- Closes the underside of a soft swimmer's body and brings in four separate air feeds.
- Datum: centre of the base, z into the body.
- Body recess: 35.3 mm across, 1.2 mm deep.
- Two lower chambers: half-rounds of radius 16.5 mm, flats 1 mm from x = 0, corners 1.5 mm, roof at z 9; the top 3 mm stays free.
- Six 4 mm posts hang down to z 3, at radius 11 mm, at 0° and ±45° from ±x.
- Two 6 mm risers hang from the lower roof to z 6, at (3, 3) and (-3, -3). A 3.1 mm hole runs through each, from z 6 to z 11, the floor of two upper chambers.
- Four soft tubes, 2 mm outside and 1 mm inside, arrive at (±3, ±3). Those at the two holes feed the upper chambers, the others the lower.
- 1 bar: 39 N on each lower half.
- Bonds to the upper chambers must be open to inspection from above.
- 5 a year, under water.

Four feeds must stay apart in a soft part, so I mould all the passages into one piece of 40 Shore A silicone. Two plugs rise to z 6 and leave the chambers 3 mm high. Their 4.3 mm pockets take the posts over a 3 mm lap, which puts those bonds in shear.

Each tube enters a 2.3 mm seat 4.5 mm deep and stops on a shoulder with a 1.3 mm bore, so it cannot be pushed too far. A shallow dimple surrounds the four seats.

For the upper chambers, two stand pipes of 2.8 mm rise from the plugs. They lap the body's holes by 5 mm and end at z 12, 1 mm above the upper floor. There the bond shows as a ring that can be topped up and tried before the body is closed. Stepped pins in the mould form the four ways, and the gate is at the rim, which the body hides.

The model, in FreeCAD:

```python
"""Bottom closure."""

import math
import FreeCAD as App
import Part
from FreeCAD import Vector

BOND = 0.15  # room a side for wet silicone or epoxy round every plug and in every seat
LEAD = 0.3  # lead-in on plugs, seats and sockets
DIVIDER = 2
CHAMBER_H = 3
UPPER_FLOOR = 11
LOWER_R, LOWER_ROOF = 16.5, 9  # radius, and height of the roof above the base
CHAMBER_CORNER = 1.5
PLUG_TOP = LOWER_ROOF - CHAMBER_H  # of the bottom closure
POST_D, POST_R, POST_STEP = 4, 11, 45  # posts keep the flat chambers from ballooning
POST_LAP = 3  # each is bonded this deep into its closure, so that the bond is in shear
CLOSURE_D, CLOSURE_T = 35, 1.2
DIMPLE_D, DIMPLE_FLOOR_D, DIMPLE_DEPTH = 13, 12, 0.5
FEED_AT = 3
FEEDS = [(FEED_AT, -FEED_AT), (FEED_AT, FEED_AT), (-FEED_AT, FEED_AT), (-FEED_AT, -FEED_AT)]  # ways 1 to 4
UPPER_FEEDS = FEEDS[1::2]
PIPE_D, PIPE_PROUD = 2.8, 1  # the bottom closure's two stand pipes pass right through the risers, and end in view above the upper floor
TUBE_D = 2
TUBE_SEAT, TUBE_STOP_D = 5, 1.3  # each inlet tube stops on a shoulder inside the bottom closure: its height above the base, and its bore


def corner_of(radius, flat, corner):
    """Centre of a half-round's upper corner, and the point where that corner meets the round."""
    centre = Vector(flat + corner, math.sqrt((radius - corner) ** 2 - (flat + corner) ** 2), 0)
    return centre, centre * (radius / (radius - corner))


def half_round(radius, flat, corner, side=1):
    """A D with round corners; its flat stands off the middle by flat, on the side given."""
    centre, meet = corner_of(radius, flat, corner)
    crest = centre + (Vector(-1, 0, 0) + meet * (1 / radius)).normalize() * corner

    def at(x, y):
        return Vector(side * x, y, 0)

    edges = [
        Part.Arc(at(meet.x, -meet.y), at(radius, 0), at(meet.x, meet.y)).toShape(),
        Part.Arc(at(meet.x, meet.y), at(crest.x, crest.y), at(flat, centre.y)).toShape(),
        Part.LineSegment(at(flat, centre.y), at(flat, -centre.y)).toShape(),
        Part.Arc(at(flat, -centre.y), at(crest.x, -crest.y), at(meet.x, -meet.y)).toShape(),
    ]
    return Part.Face(Part.Wire(edges))


def chamber_pair(radius, z, room=0):
    """The two half-round chambers of one level, or with room, the plugs that close them."""
    return [half_round(radius - room, DIVIDER / 2 + room, CHAMBER_CORNER - room, side).translated(Vector(0, 0, z)) for side in (1, -1)]


def post_places():
    return [(side * POST_R * math.cos(math.radians(a)), POST_R * math.sin(math.radians(a))) for side in (1, -1) for a in (-POST_STEP, 0, POST_STEP)]


def chamfer_top(shape, z):
    """Chamfer every edge that lies at height z."""
    return shape.makeChamfer(LEAD, [e for e in shape.Edges if abs(e.CenterOfMass.z - z) < 1e-4])


part = Part.makeCylinder(CLOSURE_D / 2, CLOSURE_T)
plugs = [face.extrude(Vector(0, 0, PLUG_TOP - CLOSURE_T)) for face in chamber_pair(LOWER_R, CLOSURE_T, BOND)]
part = part.fuse(plugs).removeSplitter()
socket_depth = POST_LAP + BOND
part = part.cut([Part.makeCylinder(POST_D / 2 + BOND, socket_depth, Vector(x, y, PLUG_TOP - socket_depth)) for x, y in post_places()])
part = chamfer_top(part, PLUG_TOP)

pipe_top = UPPER_FLOOR + PIPE_PROUD
pipes = [Part.makeCylinder(PIPE_D / 2, pipe_top - PLUG_TOP, Vector(x, y, PLUG_TOP)) for x, y in UPPER_FEEDS]
part = part.fuse(pipes).removeSplitter()
part = chamfer_top(part, pipe_top)

part = part.cut(Part.makeCone(DIMPLE_D / 2, DIMPLE_FLOOR_D / 2, DIMPLE_DEPTH))
seat_r = TUBE_D / 2 + BOND
for x, y in FEEDS:
    mouth = Vector(x, y, DIMPLE_DEPTH)
    part = part.cut(Part.makeCylinder(seat_r, TUBE_SEAT - DIMPLE_DEPTH, mouth))
    part = part.cut(Part.makeCone(seat_r + LEAD, seat_r, LEAD, mouth))
    part = part.cut(Part.makeCylinder(TUBE_STOP_D / 2, pipe_top + 2, Vector(x, y, -1)))

result = part.removeSplitter()
Part.show(result)
```
